On each side of a mobile robot a sloping recess holds a control plate with an emergency stop. This part is the recess's floor. 300 a year.

Datum: middle of its lower edge, on the visible face; x along the robot, s up the slope.
- Recess: 472 mm between its end faces and 83 mm up the slope. All edges are welded into the cover.
- Control plate: 452 x 62 mm, centred at s = 36.5, lying on this face.
- Plate screws: M3 at s = 11, x = 0, ±109.5 and ±219; and at s = 62, x = 0 and ±219. The back cannot be reached once the cover is on.
- Controls: up to seven, 61 mm apart about the middle, with lock nuts behind the plate, 29 mm across corners.
- People strike the stop button with the palm.

The controls come out with their plate, so the seat needs one opening that passes them all with their nuts on. It is 410 x 38 mm with 8 mm corners. The outer nuts end at x = ±197.5, inside the opening's ±205, and there is 4.5 mm above and below them.

What remains is a closed frame round the opening, which backs the control plate on all four sides when someone hits the stop button.

Eight 4.2 mm holes take self-clinching M3 nuts, pressed in from behind, so the plate is fitted and removed from outside only. Each hole keeps at least 4.4 mm of metal to the opening.

The part is a flat 472 x 83 mm blank of 1.9 mm DC01, cut by laser. That gauge welds cleanly into a sheet cover and is thick enough to hold clinch nuts. It is coated with the finished cover.

CAD program (CadQuery, mm):

```python
"""Panel seat. The sloping floor of a control recess; its face is z = 0."""

import math
import cadquery as cq

SKIN = 1.9
CLINCH = {3: (4.2, 6.3, 1.5), 4: (5.4, 7.9, 2)}  # self-clinching nuts: hole, body, height
SHOULDER_Z = 181
RECESS_Z = 144
RECESS_TILT = 25
RECESS_X = 236
RECESS_RISE = SHOULDER_Z - SKIN - RECESS_Z
RECESS_RUN = RECESS_RISE / math.tan(math.radians(RECESS_TILT))
RECESS_SLOPE = math.hypot(RECESS_RISE, RECESS_RUN)
PANEL_S = 36.5
PANEL_W = 62
PANEL_EDGE = 5.5
PANEL_SCREW_X = 219
PANEL_SCREWS = [(PANEL_SCREW_X * k / 2, PANEL_EDGE - PANEL_W / 2) for k in range(-2, 3)] + [(PANEL_SCREW_X * k, PANEL_W / 2 - PANEL_EDGE) for k in range(-1, 2)]
SEAT_OPENING = (410, 38)

panel = cq.Workplane("XY", origin=(0, PANEL_S, 0))
opening = panel.rect(*SEAT_OPENING).extrude(-SKIN).edges("|Z").fillet(8)
screws = panel.pushPoints(PANEL_SCREWS).circle(CLINCH[3][0] / 2).extrude(-SKIN)

seat = (
    cq.Workplane("XY")
    .center(0, RECESS_SLOPE / 2)
    .rect(2 * RECESS_X, RECESS_SLOPE)
    .extrude(-SKIN)
    .cut(opening)
    .cut(screws)
)

result = seat
```
